Four of these hold the saddle of a gear hobbing machine down on its bed, two on each side. Each reaches in under the overhanging edge of a bed way. Measure from the way's outer edge and its flat underside.
- Saddle: its underside is level with the way's, starts 2 mm outside the edge and ends 25 mm outside it. It has two M10 holes, 60 mm apart along the way, 12 mm outside the edge.
- Way: its underside is open for 48 mm inward, as far as the bed's wall. Pads on the wall, from 18 mm below the underside downward, stand out 3 mm.
- Fittings on the bed pass 22 mm below the underside.
- Running gap to the way: 0.04 mm, which the customer's fitter can restore.
- Load: the cut can lift the saddle, with up to 3.7 kN on one keeper.
- The end of one keeper also strikes a 7 mm switch plunger, centred 17 mm below the underside, 20 mm inside the edge.
- Yearly need: 240.

The keeper is a short iron bar, 96 x 58 x 20 mm, milled from continuous-cast stock. Iron slides well on the way, and a fitter can scrape it.

Its top is one plane but for a step of 0.04 mm, which begins 2 mm outside the way. The outer part is drawn hard against the saddle, and the step becomes the running gap. To take up wear, the fitter lowers the outer part.

It reaches 33 mm under the way, 15 mm short of the bed's wall and 12 mm short of its pads. A thickness of 20 mm passes over the fittings and still covers the plunger's centre. The M10 heads are sunk 10 mm, flush with the bottom.

The load acts 28.5 mm inside the screws, and the heel bears 13 mm outside them. The screws therefore share 3,700 x 41.5 / 13 = 11.8 kN, or 5.9 kN each. At the screw holes, bending gives 3,700 x 28.5 / 4,700 = 22 MPa.

The part in FreeCAD (millimetres):

```python
"""Saddle keeper.

y = 0 on the line of the screws, 12 mm outside the way's edge, and y runs inward; z = 0 on the way's underside.
"""

import FreeCAD as App
import Part
from FreeCAD import Vector

Z = Vector(0, 0, 1)

RUN = 0.04
KEEPER_HALF = 48
GRIP, SINK = 10, 10  # SINK: counterbore
CLEARANCE = 11
COUNTERBORE = 16 + 2


def make_saddle_keeper():
    keeper = Part.makeBox(2 * KEEPER_HALF, 58, 20, Vector(-KEEPER_HALF, -13, -20))
    upright = [e for e in keeper.Edges if e.BoundBox.ZLength > 19]
    keeper = keeper.makeFillet(8, upright)

    cuts = [Part.makeBox(100, 40, RUN, Vector(-50, 10, -RUN))]
    for x in (-30, 30):
        seat = Vector(x, 0, -GRIP)
        cuts.append(Part.makeCylinder(CLEARANCE / 2, GRIP, seat, Z))
        cuts.append(Part.makeCylinder(COUNTERBORE / 2, SINK, seat, -Z))
    return keeper.cut(cuts).removeSplitter()


result = make_saddle_keeper()
Part.show(result)
```
